This piece joins a posable robot's left arm to its torso and gives two axes: swing about itself, and lift about a cross pin.

Distances run inward from the centre of the arm's ball, along the swing axis.

- Ball: pocket 5.4 mm wide, with a 2 mm steel pin through the centre. The pocket's ends leave room 4.7 mm below and 2.7 mm above the axis. On each face a friction ring, 4 mm bore and 1.5 mm cord, is to be squeezed to 1.15 mm.
- Torso: two shells close round an 8.3 mm bore from 7.15 to 9.7 mm. A ring of 6 mm bore and 1.5 mm cord works in it.
- Stops: level faces in front and behind, 1.6 mm above the axis, from 5 mm out to the side, between 9.3 and 11.9 mm inward. Swing is 45 degrees back to 120 forward.
- Load: 0.84 N m about the axis at a stop. No lubrication.
- 50,000 a year.

It turns dry on a steel pin and in a plastic bore, so I choose acetal, injection moulded.

The outer end is an eye 9.4 mm across and 5.2 mm thick with a 2.1 mm hole. A ring groove in each face leaves a 3.1 mm web. The inner end is a spigot with a 6 mm groove for the swing ring, and a 9.8 mm flange behind the bore holds the arm in.

The eye's web is the weakest section in torsion. Taken as a plain bar 9 mm high and 3.1 mm thick, it has 0.265 × 9 × 3.1² = 23 mm³, so 0.84 N m is about 37 MPa, which is where acetal starts to yield in shear. The whole web gives way only at about 1.4 N m, so the arm stays on, but there is no margin against a lasting twist: force moulded samples against both stops before the part is released. In the spigot's groove, 0.84 N m on 42 mm³, allowing for the 2.2 mm core, is 20 MPa. The stop lug, 2 mm thick and reaching 7.6 mm, takes 0.84 / 6.2 mm = 136 N, about 15 MPa in shear at its root. It hangs down at half swing, so one flank lies flat under a stop at each end.

The eye's tip is cut flat for the gate. The grooves are open there, since otherwise a wall of only 0.25 mm would remain.

The model, in build123d:

```python
"""Left shoulder stem. The left one. The eye lies at the ball's centre, with a ring in each face; the stem runs along -x into the torso, with a ring in its groove."""

import math
from build123d import *

CORE_DRAFT = 0.7
PLAY = 0.1
LEAD_IN = 0.4  # the chamfer on the flange's rim
GATE_GAP = 0.6  # between the face that a piece is gated on and its seat or bore, for the vestige
CORD, BULGE = 1.5, 0.35
RINGS = {"neck": (14, 0.25), "shoulder": (6, 0.35), "lift": (4, 0.35), "swivel": (2, 0.35), "elbow": (4, 0.3), "hip": (5, 0.35), "knee": (6, 0.35)}
ROOM = {name: CORD - squeeze for name, (_, squeeze) in RINGS.items()}
BALL_R = 7
STEM_EYE_R, STEM_W, STEM_TOP, STEM_LAND, STEM_FLANGE_R, STEM_FLANGE_T = 4.7, 5.2, 2.7, 0.9, 4.9, 1
STEM_BORE = RINGS["shoulder"][0] / 2 + ROOM["shoulder"]
STEM_SEAT = (BALL_R + 0.05, BALL_R + 0.05 + STEM_LAND + CORD + BULGE)
STEM_LUG_R, STEM_LUG_T, STEM_LUG_FLANK = 7.6, 2, 1.6  # each flank lies STEM_LUG_FLANK from the axis
STEM_GATE_X = STEM_EYE_R - GATE_GAP
LIFT_PIN = (2, 12)
SWING = (-45, 120)
OUTWARD = Rot(0, 90, 0)  # turns +z to +x


def across(depth):
    """The sketch plane at that depth: its x and y are the piece's x and z."""
    return Plane.XZ.offset(depth)


def post(x, z, d, near, far, draft=CORE_DRAFT):
    """A boss, peg or hole from depth near to far, d across at near; a negative draft narrows it."""
    grown = (far - near) * math.tan(math.radians(draft))
    start = Plane((x, -near, z), x_dir=(0.6, 0, 0.8), z_dir=(0, -1, 0))
    return Solid.make_cone(d / 2, d / 2 + grown, far - near, start) if draft else Solid.make_cylinder(d / 2, far - near, start)


def drafted(sketch, near, far, draft):
    """A sketch drawn out from depth near to far, widening by the draft."""
    face = across(near) * sketch.face()
    return Solid.extrude_taper(face, (0, near - far, 0), -draft) if draft else Solid.extrude(face, (0, near - far, 0))


def wedge(points, near, far, draft=CORE_DRAFT):
    with BuildSketch() as sketch:
        Polygon(*points, align=None)
    return drafted(sketch.sketch, near, far, draft)


def rib(x0, x1, z0, z1, near, far, draft=CORE_DRAFT):
    return wedge([(x0, z0), (x1, z0), (x1, z1), (x0, z1)], near, far, draft)


def turned(*profile):
    """A body of revolution about z, from (radius, z) points that start and end on the axis."""
    with BuildPart() as body:
        with BuildSketch(Plane.XZ):
            Polygon(*profile, align=None)
        revolve(axis=Axis.Z)
    return body.solid()


def stem_core():
    return OUTWARD * turned((0, -26), (1.35, -26), (1.05, -STEM_EYE_R - 0.4), (0, -STEM_EYE_R - 0.4))


(near, far), root = STEM_SEAT, RINGS["shoulder"][0] / 2
land, end, hub = STEM_BORE - PLAY, far + STEM_FLANGE_T, RINGS["lift"][0]
with BuildPart() as stem:
    with BuildSketch(Plane.XZ):
        Circle(STEM_EYE_R)
        Polygon((0, -STEM_EYE_R), (0, STEM_TOP), (-near, STEM_TOP), (-near, -STEM_EYE_R), align=None)
        split(bisect_by=Plane.YZ.offset(STEM_GATE_X), keep=Keep.BOTTOM)
    extrude(amount=STEM_W / 2, both=True)
    add(OUTWARD * turned((0, -near), (land, -near), (land, -near - STEM_LAND), (root, -near - STEM_LAND), (root, -far),
                         (STEM_FLANGE_R, -far), (STEM_FLANGE_R, LEAD_IN - end), (STEM_FLANGE_R - LEAD_IN, -end), (0, -end)))
    with BuildSketch(Plane.YZ.offset(-far - STEM_LUG_T)):  # the stop lug: it hangs plumb at half swing, and a flank lies level at each end
        flare = math.radians(90 - (SWING[1] - SWING[0]) / 2)
        flank = [(STEM_LUG_FLANK / math.cos(flare) + down * math.tan(flare), -down) for down in (2, 9)]
        Polygon(*flank, *[(-y, z) for y, z in flank[::-1]], align=None, rotation=sum(SWING) / 2)
        Circle(STEM_LUG_R, mode=Mode.INTERSECT)
    extrude(amount=STEM_LUG_T, dir=(1, 0, 0))
    floor = STEM_W / 2 + PLAY - ROOM["lift"]
    groove = post(0, 0, hub + 2 * (CORD + BULGE), floor, 4, 0) + rib(0, STEM_EYE_R, -2, 2, floor, 4, 0) - post(0, 0, hub, 0, 5, 0)  # open at the flat
    add([post(0, 0, LIFT_PIN[0] + PLAY, -4, 4, 0), groove, groove.mirror(Plane.XZ), stem_core()], mode=Mode.SUBTRACT)

result = stem.part
```
